Needed: a cover for the open side of a robot's upper arm, over its harness. 600 a year.

- Datum: shoulder axis at (0, 0), elbow axis at (0, 250), the arm's machined rim as z = 0, outward positive.
- The rim follows two round ends, radius 72 at the shoulder and 68 at the elbow, joined by a shank 94 wide. Four lugs of radius 10 stand at (±50, 82) and (±50, 182).
- M4 threads, 9 mm deep: in the four lugs, and at (±46, −46) and (0, 311).
- Two harness brackets inside, at x = −15 and y = 122 and 160, stand 14 mm above the rim, with a cable bundle tied to them.
- It carries no load, but gets knocked by trays and wiped down. Leaves must not catch on it.
- It has to come off whenever the harness is serviced.

The brackets stand 14 mm proud, so a flat lid will not do. I make a crown 24 mm high; with a 2.5 mm wall it clears the brackets by 7.5 mm.

The screws sit right at the rim, so the crown starts further in and leaves a flat brim 3 mm thick around it. All seven M4 heads then sit on the brim, in the open, and need no deep bosses inside. On the shank the crown is 78 mm wide at its foot.

Its sides slope at 20° and its top edge is rounded by 8 mm, so leaves slide off and the moulding leaves its tool easily. The brim is drawn 1.2 mm inside the arm's nominal outline, because the casting narrows toward its rim and an overhanging edge would catch.

ABS stands knocks and wiping, and at 600 a year a simple two-part mould with an edge gate is worth having for a shell of this size.

The part in build123d (millimetres):

```python
"""Upper arm cover."""

import math
from build123d import *

UPPER_L = 250
DRAFT = 1.2
CAST_R = 3
COVER_WALL = 2.5
BRIM_T = 3
CLEAR = {3: 3.4, 4: 4.5, 5: 5.5, 6: 6.6, 8: 9}
ARM_HUB_R = 72
SHANK_W = 94
HEAD_R = 68
ARM_WALL = 8
ARM_RIM = -102
ARM_CROWN = -126
ARM_LUGS, ARM_LUG_R = [(-50, 82), (50, 82), (-50, 182), (50, 182)], 10
ARM_BOSSES = [(-46, -46), (46, -46), (0, UPPER_L + 61)]
SCALLOP_W = 8
LOW = (Align.CENTER, Align.CENTER, Align.MIN)


def blended(shape, radius):
    """A sketch with its outer corners rounded or, if the radius is negative, its inner corners."""
    with BuildSketch() as smooth:
        add(Face(shape.face().outer_wire().offset_2d(-radius).offset_2d(radius)))
    return smooth.sketch


def drafted(shape, start, end, edge=0, draft=DRAFT):
    """A sketch drawn from z = start to z = end, narrowing by the draft, with its far edge rounded."""
    with BuildPart() as body:
        extrude(shape, amount=abs(end - start), taper=draft)
        if edge:
            fillet(body.faces().sort_by(Axis.Z)[-1].edges(), edge)
    solid = body.part.solid()
    return (solid if end > start else solid.mirror(Plane.XY)).translate((0, 0, start))


def scallop(x, y, width):
    """A slot that runs from a screw outward, away from the x axis."""
    with BuildSketch() as shape:
        SlotCenterPoint((x, y + math.copysign(width / 2, y)), (x, y), width)
    return shape.sketch


def arm_outline(inset=0, lugs=(), blend=8):
    with BuildSketch() as shape:
        Circle(ARM_HUB_R - inset)
        Rectangle(SHANK_W - 2 * min(inset, ARM_WALL), UPPER_L, align=(Align.CENTER, Align.MIN))
        with Locations((0, UPPER_L)):
            Circle(HEAD_R - inset)
        for lug in lugs:
            with Locations(lug):
                Circle(ARM_LUG_R - inset)
    return blended(shape.sketch, -blend)


brim = arm_outline(1.2, ARM_LUGS, CAST_R)
crown = arm_outline(11, blend=15)
height = ARM_RIM - ARM_CROWN
slope = 20
edge = 8
screws = ARM_LUGS + ARM_BOSSES
screw = 4
scallops = ()

with BuildSketch() as inside:
    add(crown)
    offset(amount=-COVER_WALL / math.cos(math.radians(slope)))
with BuildPart() as room:
    add(drafted(inside.sketch, 0, height - COVER_WALL, edge - COVER_WALL, slope))
    for spot in scallops:
        add(drafted(scallop(*spot, SCALLOP_W + 2 * COVER_WALL), height, 0), mode=Mode.SUBTRACT)
with BuildPart() as shell:
    add(drafted(brim, 0, BRIM_T, 1.5))
    add(drafted(crown, 0, height, edge, slope))
    add(room.part, mode=Mode.SUBTRACT)
    for spot in scallops:
        add(drafted(scallop(*spot, SCALLOP_W), height, BRIM_T), mode=Mode.SUBTRACT)
    with Locations(*screws):
        Cylinder(CLEAR[screw] / 2, BRIM_T, align=LOW, mode=Mode.SUBTRACT)

result = shell.part
```
